The hand tiller of a driverless truck swivels on a 25 mm hollow spindle, and this housing holds the spindle's two 25 x 47 x 12 ball bearings in the truck's roof. The roof is a 12 mm steel plate whose upper face is the datum. Round the swivel axis it has a 66.5 mm hole, four M6 threads on an 82 mm circle at 45°, and two 12 mm stop pegs standing up 44 to each side and 14 behind. A stop block on the tiller sweeps over the plate with its underside 8 above the datum. From below, an angle sensor 66 in diameter is fixed by two M4 screws 57 apart. A driver may pull with 300 N at the grips, 480 up. Indoor use, 500 a year.

The pull gives 300 N x 0.48 m = 144 N·m, which two bearings must take as a pair of forces. I put them at the ends of a 56 mm long housing, 44 apart between centres. The lower then carries 3.3 kN and the upper 3.6, about half a bearing of this size's static rating.

It is turned from 6061 bar and anodised. The 66 mm body drops through the roof with 0.25 all round and hangs 50 below the datum. Its flange, 110 in diameter, is only 6 thick, so the stop block passes 2 above it. For the same reason the four screws are countersunk.

The stop pegs pass through 12.5 mm holes. They stay anchored in the steel plate, and the aluminium feels none of the blows.

Between the bearing seats the bore narrows to 40, which leaves a 3.5 mm shoulder for each outer ring. The wall round the lower seat is 9.5 thick and takes the sensor's M4 threads, 10 deep.

CAD program (build123d, mm):

```python
"""Spindle housing. Z points up from its lower end, which lies 50 below the roof's upper face, and Y points to the rear."""

import math
from functools import cache
from build123d import *

Z = Vector(0, 0, 1)
SIDES = (-1, 1)
CUT = Mode.SUBTRACT
SNUG = 0.02
PITCH = {3: 0.5, 4: 0.7, 5: 0.8, 6: 1, 8: 1.25, 10: 1.5, 12: 1.75, 16: 2}
CLEAR = {3: 3.4, 4: 4.5, 5: 5.5, 6: 6.6, 8: 9, 10: 11, 12: 13.5}
COUNTERSINK = {4: 8.96, 6: 13.44}  # ISO 10642
BEARING = {6005: (25, 32, 47, 12), 6202: (15, 21.4, 35, 11), 6204: (20, 28.6, 47, 14), 6205: (25, 33.6, 52, 15), 6805: (25, 28.8, 37, 7)}  # all are sealed ones (2RS)
COVER_WALL = 4
COVER_TOP = (230, 676)
ROOF_TOP = COVER_TOP[1] - COVER_WALL
HOUSING_Z, HOUSING_L, HOUSING_FLANGE, HOUSING_PCD, SENSOR_PCD = 622, 56, 110, 82, 57
STOP_BLOCK_W, PEG_D = 16, 12
SWIVEL_STOPS = [(s * 44, (STOP_BLOCK_W + PEG_D) / 2) for s in SIDES]  # pegs that the tiller's stop block meets


def bolt_circle(d, count, start=0):
    turns = [math.radians(start + 360 * k / count) for k in range(count)]
    return [(d / 2 * math.cos(t), d / 2 * math.sin(t)) for t in turns]


def half_section(*corners):
    """The sketch that a round piece is revolved from, through corners (diameter, z) or (diameter, z, chamfer)."""
    with BuildSketch(Plane.XZ) as sketch:
        Polygon(*[(c[0] / 2, c[1]) for c in corners], align=None)
        for d, z, size in (c for c in corners if len(c) == 3):
            chamfer(sketch.vertices().sort_by_distance((d / 2, z, 0))[0], size)
    return sketch.sketch


def boss(d, start, way, length, mode=Mode.ADD):
    with Locations(Plane(start, z_dir=way)):
        Cylinder(d / 2, length, align=(Align.CENTER, Align.CENTER, Align.MIN), mode=mode)


def bore(d, start, way, depth):
    boss(d, start, way, depth, CUT)


def tapped(d, start, way, depth):
    """A blind thread; its core hole runs three pitches deeper."""
    bore(d, start, way, depth)
    bore(round(d - PITCH[d], 1), start, way, depth + 3 * PITCH[d])


def bearing_seat(number):
    """Diameter and depth of the bore that a ball bearing is pressed into."""
    return BEARING[number][2] - SNUG, BEARING[number][3]


@cache
def make_spindle_housing():
    seat, width = bearing_seat(6005)
    top, flange = HOUSING_L, ROOF_TOP - HOUSING_Z
    with BuildPart() as housing:
        revolve(half_section((seat, 0, 0.5), (66, 0, 1), (66, flange), (HOUSING_FLANGE, flange), (HOUSING_FLANGE, top, 0.5), (seat, top, 0.5), (seat, top - width), (40, top - width), (40, width), (seat, width)), Axis.Z)
        with Locations(*[(*place, top) for place in bolt_circle(HOUSING_PCD, 4, 45)]):
            CounterSinkHole(CLEAR[6] / 2, COUNTERSINK[6] / 2, top - flange, 90)
        for place in SWIVEL_STOPS:
            bore(PEG_D + 0.5, (*place, flange), Z, top - flange)
        for place in bolt_circle(SENSOR_PCD, 2):
            tapped(4, (*place, 0), Z, 10)
    return housing.part


result = make_spindle_housing()
```
